Upper body of a toy quadcopter with four lit guard rings; 150,000 a year. Millimetres from the craft's centre, z from the floor, nose toward -y. Ring angles start at the line from rotor to centre.

- Meets the lower body at z 30.4: rings of radius 32.5 at (±39.5, ±39.5), waist x ±21.8.
- Lower body's ring features: 1.4 pins to z 33 at radius 29.5, ±110°; outer lip, radii 31.35–31.85, 0.8 high, ±(58–174)°; inner rebate, radii 26.6–27.4, 0.8 deep.
- Screws 1.4 × 5 from below, heads at z 27.8; 3.2 sockets down to z 29.6 at (±60.6, ±60.6), (±28, ±11.2), (0, -37), (0, 34).
- Propellers: 48 across, z 34.7.
- Keep down light strips: radius 27.7, top z 29.55. Light must show.
- Electronics: x ±15.1, y ±22.3, to z 34.2.
- Work a switch at (0, -18.7, 35.2): 2.5 N, 0.25 travel.
- Carry 30 N on top; height under 50.

One skin has to be guard, lampshade and switch button, so I mould it in PP with a 0.75 mm wall that lets light through and can bend.

The rings' outer edges are rounded. Ducts of 53 mm bore clear the propellers. Lips with 0.15 mm of play a side meet the lower body's, and 1.32 mm sockets grip the 1.4 mm pins to draw each ring into line. Ten spigots of 2.9 mm enter the screw sockets, which leaves 3.2 mm of each screw, tip included, in the shell. Small ribs end 0.2 mm above the light strips.

A keyhole slot 1 mm wide frees the button as a tongue. Its neck is 4.4 mm wide and thinned to 0.5 mm, so bending adds only about 0.4 N to the switch's 2.5 N. The post stops 0.3 mm short of the plunger, so that moulding tolerances never hold the switch down. A dish 0.6 mm deep guides the fingertip.

The part in FreeCAD (millimetres):

```python
"""Top shell."""

import math
import FreeCAD as App
import Part
from FreeCAD import Vector

ROTOR_PITCH = 79
ARM = ROTOR_PITCH / 2
CORNERS = [(-1, -1), (1, -1), (1, 1), (-1, 1)]  # front left, front right, rear right, rear left
WALL = 0.75
DRAFT = 1
SLOPE = math.tan(math.radians(DRAFT))
SEAM = 30.4
BEAD = 4.6
DECK_TOP, BELLY = SEAM + BEAD, SEAM - BEAD
FLOOR_TOP = BELLY + WALL
BEAD_SINK = 0.1  # the bead's centre lies this far beyond the seam, for draft
RING_R = 32.5
SHELL_BORE_R = 26.5
BORE_EDGE_R = 0.9
WAIST, WAIST_R = 21.8, 5.3
LIP_H = 0.8
LIP_PLAY = 0.15
OUTER_LIP_R, OUTER_LIP_ARC, INNER_LIP_R = 31.85, (58, 174), 26.6  # the radii are the frame's
RING_PIN_ANGLES, RING_PIN_R, RING_PIN_TOP = (110, -110), 29.5, 33
RING_PIN_D, RING_PIN_GRIP, RING_SOCKET_D = 1.4, 0.08, 2.7
SPRUE_D = 2.3
SHELL_SPRUE = (0, 26.5)
NOSE, HULL_END = -48.3, 50.5
CANOPY_PLAN = [(-46.5, 4.4), (-42.5, 7.5), (-36, 10.9), (-28, 13.9), (-18, 16.4), (-7, 17.9), (5, 18.5), (17, 18), (28, 16.2), (39, 12.8), (46, 9), (49.3, 4.8)]
CANOPY_SIDE = [(-46.5, 3.7), (-42.5, 6.2), (-36, 8.6), (-28, 10.7), (-18, 12.6), (-7, 13.6), (5, 13.5), (17, 12.3), (28, 10.3), (39, 7.3), (46, 4.3), (49.3, 2.1)]
CANOPY_SECTIONS = 26
COCKPIT_ENDS = (-40, 26.6)
COCKPIT_PLAN = [(-36.5, 2.5), (-29, 4.6), (-19, 6.2), (-8, 7.2), (3, 7.7), (13, 7.5), (20.5, 6.3), (24.8, 3.7)]
COCKPIT_RISE = 0.35
TAIL_NOTCH = [(3, 39.5), (6, 46.2), (13, 42), (13, 54)]  # half of what is cut away behind the two points
TAIL_DRAFT = 3
BLEND_R, BLEND_END = 0.6, 43  # where the canopy runs into deck and rings, as far as the notch
BUTTON_Y, BUTTON_TOP, BUTTON_LEAN = -18.7, 43.2, 8
DISH_R, DISH_DEPTH = 8, 0.6  # hollowed for a fingertip, so that a landing on its back can't press it
TONGUE_R, TONGUE_NECK, TONGUE_ROOT_Y, TONGUE_SLOT = 3.9, 4.4, -25.2, 1
BUTTON_POST_D, NECK_T, NECK_L = 1.8, 0.5, 3.5  # the neck is thinned from inside, so that it bends
SCREW_L = 5
PILOT_D = 1.1
PILOT_DEPTH = SCREW_L + 0.6  # from the face under the head
BOSS_D = 3
SHELL_SCREW_SEAT = 27.8
SPIGOT_Z = SEAM - 0.8
RING_SCREW_R = 29.9
RING_SCREWS = [(sx * (ARM + RING_SCREW_R / math.sqrt(2)), sy * (ARM + RING_SCREW_R / math.sqrt(2))) for sx, sy in CORNERS]
ROOT_SCREWS = [(sx * 28, sy * 11.2) for sx, sy in CORNERS]
END_SCREWS = [(0, -37), (0, 34)]
SHELL_SCREWS = RING_SCREWS + ROOT_SCREWS + END_SCREWS
RIB_T = 0.7
BOARD_T = 0.8
BOARD_Z = 29.4
BOARD_TOP = BOARD_Z + BOARD_T
SWITCH_H = 5
POST_GAP = 0.3  # outlasts the mouldings' tolerances, so that the post never holds the switch down
STRIP_R = 27.7
STRIP_H = 3
STRIP_KEEPER_ANGLES = (56, 156)
PODS = [App.Placement(Vector(sx * ARM, sy * ARM, 0), App.Rotation(Vector(0, 0, 1), math.degrees(math.atan2(-sy, -sx)))) for sx, sy in CORNERS]


def turned(points, arc=360, middle=0):
    """A profile of (radius, z) revolved about z, through an arc centred on the angle middle."""
    face = Part.Face(Part.makePolygon([Vector(r, 0, z) for r, z in points + points[:1]]))
    solid = face.revolve(Vector(0, 0, 0), Vector(0, 0, 1), arc)
    return solid.rotated(Vector(0, 0, 0), Vector(0, 0, 1), middle - arc / 2 * (arc < 360))


def post(d, z0, z1, at=(0, 0), draft=DRAFT):
    """A boss or core pin: d at its free end z1, wider toward its root z0."""
    root = d / 2 + abs(z1 - z0) * math.tan(math.radians(draft))
    return turned([(0, z0), (root, z0), (d / 2, z1), (0, z1)]).translated(Vector(at[0], at[1], 0))


def prism(points, z0, z1, draft=DRAFT, grow=0):
    """A polygon, grown by grow, drawn from z0 to z1; it narrows by the draft on the way."""
    def outline(z, by):
        edges = [Vector(b[0] - a[0], b[1] - a[1], 0).normalize() for a, b in zip(points, points[1:] + points[:1])]
        way = math.copysign(1, sum(a.cross(b).z for a, b in zip(edges, edges[1:] + edges[:1])))
        out = [Vector(e.y, -e.x, 0) * way for e in edges]
        corners = [Vector(p[0], p[1], z) + (m + n) * (by / (1 + m.dot(n))) for p, m, n in zip(points, out[-1:] + out, out)]
        return Part.makePolygon(corners + corners[:1])
    return Part.makeLoft([outline(z0, grow), outline(z1, grow - abs(z1 - z0) * math.tan(math.radians(draft)))], True, True)


def oblong(x0, x1, y0, y1):
    return [(x0, y0), (x1, y0), (x1, y1), (x0, y1)]


def rib(x0, x1, y0, y1, root, tip, draft=DRAFT):
    """A block with these sizes at its tip, wider toward its root."""
    return prism(oblong(x0, x1, y0, y1), tip, root, -draft)


def around(shape, angles):
    return [shape.rotated(Vector(0, 0, 0), Vector(0, 0, 1), angle) for angle in angles]


def both_ways(angles):
    return [side * angle for angle in angles for side in (1, -1)]


def at_pods(*shapes):
    return [shape.transformed(pod.toMatrix()) for pod in PODS for shape in shapes]


def clamped_spline(points, start, end):
    """A smooth cubic through the points, by chord length, with these derivatives at its ends."""
    spans = [a.distanceToPoint(b) for a, b in zip(points, points[1:])]
    slopes = [start] + [Vector(0, 0, 0)] * (len(points) - 2) + [end]
    for _ in range(60):  # settles the slopes that keep the curvature continuous
        for i in range(1, len(spans)):
            a, b = spans[i - 1], spans[i]
            pull = (points[i] - points[i - 1]) * (3 * b / a) + (points[i + 1] - points[i]) * (3 * a / b)
            slopes[i] = (pull - slopes[i - 1] * b - slopes[i + 1] * a) * (1 / (2 * (a + b)))
    poles, knots = [points[0]], [0.0]
    for i, span in enumerate(spans):
        poles += [points[i] + slopes[i] * (span / 3), points[i + 1] - slopes[i + 1] * (span / 3)]
        knots.append(knots[-1] + span)
    poles.append(points[-1])
    curve = Part.BSplineCurve()
    curve.buildFromPolesMultsKnots(poles, [4] + [2] * (len(points) - 2) + [4], knots, False, 3)
    return curve


def fair_curve(ends, points, inset):
    """Close points (y, size) on a spline that starts and ends square to y, moved inward by inset."""
    rows = [Vector(y, size, 0) for y, size in [(ends[0], 0), *points, (ends[1], 0)]]
    curve = clamped_spline(rows, Vector(0, 1, 0), Vector(0, -1, 0))
    edge, length = curve.toShape(), curve.length()
    steps = [curve.parameterAtDistance(length * k / 300, 0.0) for k in range(301)]
    return [edge.valueAt(u) + edge.tangentAt(u).cross(Vector(0, 0, 1)) * inset for u in steps]


def size_at(curve, y):
    k = sum(p.x <= y for p in curve)
    a, b = curve[k - 1], curve[k]
    return a.y + (b.y - a.y) * (y - a.x) / (b.x - a.x)


def hull(inset):
    """The canopy: a loft through elliptical arches that reach a little below the seam."""
    plan, side = (fair_curve((NOSE, HULL_END), rows, inset) for rows in (CANOPY_PLAN, CANOPY_SIDE))
    middle, half, arches = (NOSE + HULL_END) / 2, (HULL_END - NOSE) / 2 - inset, []
    for k in range(CANOPY_SECTIONS):
        y = middle - half * math.cos(math.radians(2 + 176 * k / (CANOPY_SECTIONS - 1)))
        width, height = size_at(plan, y), size_at(side, y)
        centre = Vector(0, y, SEAM)
        ellipse = Part.Ellipse(centre + Vector(max(width, 1.05 * height), 0, 0), centre + Vector(0, 0, height), centre)
        arch = Part.ArcOfEllipse(ellipse, math.radians(-25), math.radians(205)).toShape()
        base = Part.makeLine(arch.valueAt(arch.LastParameter), arch.valueAt(arch.FirstParameter))
        arches.append(Part.Wire([arch, base]))
    return Part.makeLoft(arches, True, False, False, 8)


def tail_notch(inset):
    points = TAIL_NOTCH + [(-x, y) for x, y in reversed(TAIL_NOTCH)]
    below = 8
    return prism(points, SEAM - below, SEAM + 12, -TAIL_DRAFT, inset - below * math.tan(math.radians(TAIL_DRAFT)))


def cockpit(inset):
    """The raised panel along the crown."""
    def outline(z, by):
        half = fair_curve(COCKPIT_ENDS, COCKPIT_PLAN, by)[::10]
        points = [Vector(p.y, p.x, z) for p in half] + [Vector(-p.y, p.x, z) for p in half[-2:0:-1]]
        curve = Part.BSplineCurve()
        curve.interpolate(Points=points, PeriodicFlag=True, Parameters=[float(k) for k in range(len(points) + 1)])
        return Part.Wire([curve.toShape()])
    panel = Part.makeLoft([outline(DECK_TOP, inset - 0.35), outline(DECK_TOP + 11, inset + 0.15)], True, True)
    return hull(inset - COCKPIT_RISE).common(panel)


def deck(inset):
    """The four ring discs and the web between them, with the bead's upper quarter round the edge."""
    gap, ring, waist = ARM - RING_R + inset, RING_R - inset, WAIST - inset
    notch_r = WAIST_R + inset
    reach = ARM - WAIST - WAIST_R
    flank_r = (reach**2 + gap**2 - notch_r**2) / (2 * (gap - notch_r))
    flank = math.asin(reach / (flank_r - notch_r))

    def on_flank(angle):
        return ARM - flank_r * math.sin(angle), gap - flank_r * (1 - math.cos(angle))

    def arc(*points):
        return Part.Arc(*[Vector(x, y, SEAM - 2) for x, y in points]).toShape()

    blend, mid = on_flank(flank), on_flank(flank / 2)
    edges = []
    for s in (1, -1):  # up the right side, then back down the left
        rings = [arc((s * gap, sy * ARM), (s * (ARM + ring), sy * ARM), (s * ARM, sy * gap)) for sy in (-s, s)]
        flanks = [arc((s * ARM, sy * gap), (s * mid[0], sy * mid[1]), (s * blend[0], sy * blend[1])) for sy in (-s, s)]
        side = arc((s * blend[0], blend[1]), (s * waist, 0), (s * blend[0], -blend[1]))
        end = arc((gap, s * ARM), (0, s * (ARM - gap)), (-gap, s * ARM))
        edges += [rings[0], flanks[0], side, flanks[1], rings[1], end]
    face = Part.Face(Part.Wire(edges))
    plate = face.extrude(Vector(0, 0, 2 + BEAD - inset))
    rim = [e for e in plate.Edges if e.CenterOfMass.z > DECK_TOP - inset - 0.01]
    return plate.makeFillet(BEAD + BEAD_SINK - inset, rim)


def shell_bore(inset):
    """The air duct through one ring of the top shell; its mouth is rounded."""
    low, high = SEAM - 5, DECK_TOP - BORE_EDGE_R + 0.05
    r = lambda z: SHELL_BORE_R + inset + (z - SEAM) * SLOPE
    if inset:
        return turned([(0, low), (r(low), low), (r(DECK_TOP + 2), DECK_TOP + 2), (0, DECK_TOP + 2)])
    lip = (r(high) + BORE_EDGE_R, high + BORE_EDGE_R)
    # the mouth's arc runs on from the drafted wall
    half, bulge = BORE_EDGE_R / 2, math.tan(math.radians(45 - DRAFT) / 2)
    mid = (r(high) + half * (1 - bulge), high + half * (1 + bulge))
    points = [Vector(x, 0, z) for x, z in [lip, (0, lip[1]), (0, low), (r(low), low), (r(high), high)]]
    mouth = Part.Arc(points[-1], Vector(mid[0], 0, mid[1]), points[0]).toShape()
    face = Part.Face(Part.Wire(Part.makePolygon(points).Edges + [mouth]))
    return face.revolve(Vector(0, 0, 0), Vector(0, 0, 1), 360)


def fuselage(inset):
    """Canopy and deck, blended from nose to tail."""
    canopy = hull(inset).cut(tail_notch(inset))
    rings = deck(inset)
    body = canopy.fuse(rings)
    # the edges where canopy and deck meet lie on the skins of both
    blend = []
    for edge in body.Edges:
        middle = edge.discretize(3)[1]
        if middle.z > SEAM and middle.y < BLEND_END:
            if all(Part.Vertex(middle).distToShape(shape.Shells[0])[0] < 0.01 for shape in (canopy, rings)):
                blend.append(edge)
    return body.makeFillet(BLEND_R, blend)


def upper_skin(inset):
    """Canopy, deck and rings from the seam up; an inset one reaches below the seam."""
    skin = fuselage(inset).fuse(cockpit(inset)).cut(at_pods(shell_bore(inset)))
    if not inset:
        skin = skin.common(Part.makeBox(200, 200, 50, Vector(-100, -100, SEAM)))
    return skin


def button_slot():
    """The keyhole slot that frees the button's tongue."""
    z = BUTTON_TOP - 5
    outer_r, outer_x = TONGUE_R + TONGUE_SLOT, TONGUE_NECK / 2 + TONGUE_SLOT
    inner_r, inner_x = TONGUE_R, TONGUE_NECK / 2
    outer_y = BUTTON_Y - math.sqrt(outer_r**2 - outer_x**2)
    inner_y = BUTTON_Y - math.sqrt(inner_r**2 - inner_x**2)
    mid_x, end_y = (TONGUE_NECK + TONGUE_SLOT) / 2, TONGUE_ROOT_Y + TONGUE_SLOT / 2

    def arc(*points):
        return Part.Arc(*[Vector(x, y, z) for x, y in points]).toShape()

    def line(a, b):
        return Part.makeLine(Vector(a[0], a[1], z), Vector(b[0], b[1], z))

    wire = Part.Wire([
        arc((outer_x, outer_y), (0, BUTTON_Y + outer_r), (-outer_x, outer_y)),
        line((-outer_x, outer_y), (-outer_x, end_y)),
        arc((-outer_x, end_y), (-mid_x, TONGUE_ROOT_Y), (-inner_x, end_y)),
        line((-inner_x, end_y), (-inner_x, inner_y)),
        arc((-inner_x, inner_y), (0, BUTTON_Y + inner_r), (inner_x, inner_y)),
        line((inner_x, inner_y), (inner_x, end_y)),
        arc((inner_x, end_y), (mid_x, TONGUE_ROOT_Y), (outer_x, end_y)),
        line((outer_x, end_y), (outer_x, outer_y)),
    ])
    return Part.Face(wire).extrude(Vector(0, 0, 7))


def button_dish(inset):
    """The ball that hollows the button, on the canopy's normal."""
    lean = App.Placement(Vector(0, BUTTON_Y, BUTTON_TOP), App.Rotation(Vector(1, 0, 0), BUTTON_LEAN))
    lift = App.Placement(Vector(0, 0, DISH_R - DISH_DEPTH), App.Rotation(Vector(0, 1, 0), -90))
    return Part.makeSphere(DISH_R + inset).transformed((lean * lift).toMatrix())


def shell_pilots():
    return [post(PILOT_D, SPIGOT_Z - 1, SHELL_SCREW_SEAT + PILOT_DEPTH, at, 0) for at in SHELL_SCREWS]


def outer_lips(profile, spare=0):
    """A profile turned along one ring's outer wall, on both sides of its screw."""
    start, end = OUTER_LIP_ARC
    return [turned(profile, end - start + spare, middle) for middle in both_ways([(start + end) / 2])]


def ring_sockets():
    """The holes that grip one ring's pins, with their lead-in."""
    r = (RING_PIN_D - RING_PIN_GRIP) / 2
    hole = turned([(0, SEAM - 1), (r + 0.2, SEAM - 1), (r + 0.2, SEAM), (r, SEAM + 0.3), (r, RING_PIN_TOP + 0.8), (0, RING_PIN_TOP + 0.8)])
    return around(hole.translated(Vector(RING_PIN_R, 0, 0)), RING_PIN_ANGLES)


post_end, neck, t = BOARD_TOP + SWITCH_H + POST_GAP, (TONGUE_NECK + TONGUE_SLOT) / 2, RIB_T / 2
wall, tip = SHELL_BORE_R + WALL, SEAM - LIP_H

room = upper_skin(WALL)
room = room.fuse(hull(NECK_T - COCKPIT_RISE).common(prism(oblong(-neck, neck, TONGUE_ROOT_Y, TONGUE_ROOT_Y + NECK_L), DECK_TOP, BUTTON_TOP, 0)))
room = room.cut(button_dish(WALL))
# bosses, sockets, sprue stub and button post hang into the room
room = room.cut([post(BOSS_D, BUTTON_TOP, SPIGOT_Z - 2, at, 0.6) for at in ROOT_SCREWS + END_SCREWS])
room = room.cut(at_pods(rib(-RING_R - 1, 1 - SHELL_BORE_R, -BOSS_D / 2 - 0.1, BOSS_D / 2 + 0.1, DECK_TOP, SPIGOT_Z - 2)))
socket = post(RING_SOCKET_D - 0.1, DECK_TOP, SPIGOT_Z - 2, (RING_PIN_R, 0), 0.6).fuse(rib(SHELL_BORE_R, RING_R, -t, t, DECK_TOP, SPIGOT_Z - 2, 0.6))
room = room.cut(at_pods(*around(socket, RING_PIN_ANGLES)))
room = room.cut(post(SPRUE_D, BUTTON_TOP, SPIGOT_Z - 2, SHELL_SPRUE, 0.6))
room = room.cut(post(BUTTON_POST_D, BUTTON_TOP, post_end, (0, BUTTON_Y)))

shell = upper_skin(0)
shell = shell.cut(button_dish(0))
shell = shell.cut(room)
shell = shell.cut(button_slot())
# spigots enter the frame's bosses
shell = shell.fuse([post(BOSS_D - 0.1, SEAM, SPIGOT_Z, at, 2) for at in SHELL_SCREWS])
shell = shell.fuse(post(SPRUE_D - 0.1, SEAM, SPIGOT_Z, SHELL_SPRUE, 2))
# each duct's wall goes on down behind the frame's; the outer wall is rebated for the frame's lip
lip, rebate = INNER_LIP_R + LIP_PLAY, OUTER_LIP_R + LIP_PLAY
shell = shell.fuse(at_pods(turned([(lip, SEAM), (wall, SEAM), (wall - 0.02, tip), (lip + 0.04, tip)])))
shell = shell.cut(at_pods(*outer_lips([(rebate - 0.8, SEAM - 1), (rebate, SEAM - 1), (rebate, SEAM), (rebate - 0.07, SEAM + LIP_H + 0.1), (rebate - 0.75, SEAM + LIP_H + 0.1)], 1)))
keeper = rib(wall - 0.25, STRIP_R + 0.8, -t, t, DECK_TOP - WALL / 2, FLOOR_TOP + STRIP_H + 0.2, 0.6)
shell = shell.fuse(at_pods(*around(keeper, both_ways(STRIP_KEEPER_ANGLES))))
shell = shell.cut(shell_pilots() + at_pods(*ring_sockets()))

result = shell.removeSplitter()
Part.show(result)
```
